Operators plug in and switch a laboratory pump at one panel, set into the side of its cast base. Positions (u, v) are from the recess's centre.
- The recess is 214.8 x 47.8 mm. Between u -58.9 and -14.1 it rises to v 30.4.
- Mains inlet at (-36.5, 9): body and catches need 30 x 23. A separate frame, 43 x 41, carries it, with M3 screws at ±17, ±16 from its centre.
- D-sub socket at (11, 6.5): cut-out 28.8 x 11.4, M3 jack screws 33.3 apart.
- Two stick-on keys at (41.5, 6.5) and (57, 6.5): body 8 x 8, face 12 x 12.
- Four 3 mm lamps from (37.5, -3.5), 8 apart.
- Two M10 accessory sockets at (86.5, 10.5) and (86.5, -8).
- Frame, jack screws and sockets thread into the casting behind, which takes the plugs' forces.
- Indoors, 5 to 40 °C, gloved hands; 3,000 a year.

The casting behind takes the forces, so the panel only has to be a flat, tidy face that locates keys and lamps. Aluminium 5052 sheet of 1 mm is enough. It is laser cut, since 3,000 a year with this many openings need no press tool, and then painted.

The outline leaves 0.4 all round in the recess. A raised part, 44 wide, backs the inlet's frame, whose upper screws at v = 25 would miss a plain 47 mm strip.

Openings are a little larger than what passes them: 8.4 square for the keys, 3.2 for the lamps, 10.6 for the M10 sockets and 3.4 for M3. The keys' 12 mm faces still overlap by 1.8 a side, which gives their adhesive a hold.

Separate holes for the jack screws would leave webs of 33.3 / 2 - 1.7 - 14.4 = 0.55 mm beside the D-sub. One slot, 3.4 high, joins them to the cut-out instead, and no sliver is left to bend or burn.

CAD program (CadQuery, mm):

```python
"""Panel."""

import cadquery as cq

PANEL = (214, 47)
PANEL_T = 1
MAINS, DSUB, KEY_AT = (-36.5, 9), (11, 6.5), [(41.5, 6.5), (57, 6.5)]  # on the panel
LAMP_AT, SOCKET_AT = [(37.5 + 8 * i, -3.5) for i in range(4)], [(86.5, 10.5), (86.5, -8)]
MAINS_BOLTS = [(u, v) for u in (-17, 17) for v in (-16, 16)]
MAINS_SCREWS = [(MAINS[0] + u, MAINS[1] + v) for u, v in MAINS_BOLTS]
JACK_SCREWS = [(DSUB[0] + u, DSUB[1]) for u in (-16.65, 16.65)]


def oblong(x, y, w, h, r):
    return cq.Workplane("XY").center(x, y).rect(w, h).extrude(PANEL_T).edges("|Z").fillet(r)


# The panel, with a tab that rises above it around the mains inlet
tab = (
    cq.Workplane("XY")
    .center(MAINS[0], 15)
    .rect(44, 30)
    .extrude(PANEL_T)
    .edges("|Z and >Y")
    .fillet(3)
)
panel = (
    oblong(0, 0, *PANEL, 3)
    .union(tab)
    .edges("|Z")
    .edges(
        cq.selectors.BoxSelector(
            (MAINS[0] - 23, PANEL[1] / 2 - 1, -1),
            (MAINS[0] + 23, PANEL[1] / 2 + 1, PANEL_T + 1),
        )
    )
    .fillet(1)
)

panel = panel.cut(oblong(*MAINS, 30, 23, 1)).cut(oblong(*DSUB, 28.8, 11.4, 2))
for p in KEY_AT:
    panel = panel.cut(oblong(*p, 8.4, 8.4, 0.5))

jack_slot = (
    cq.Workplane("XY")
    .center(*DSUB)
    .slot2D(JACK_SCREWS[1][0] - JACK_SCREWS[0][0] + 3.4, 3.4)
    .extrude(PANEL_T)
)
panel = panel.cut(jack_slot)

for places, d in ((MAINS_SCREWS, 3.4), (LAMP_AT, 3.2), (SOCKET_AT, 10.6)):
    panel = panel.faces(">Z").workplane(origin=(0, 0, 0)).pushPoints(places).hole(d)

result = panel
```
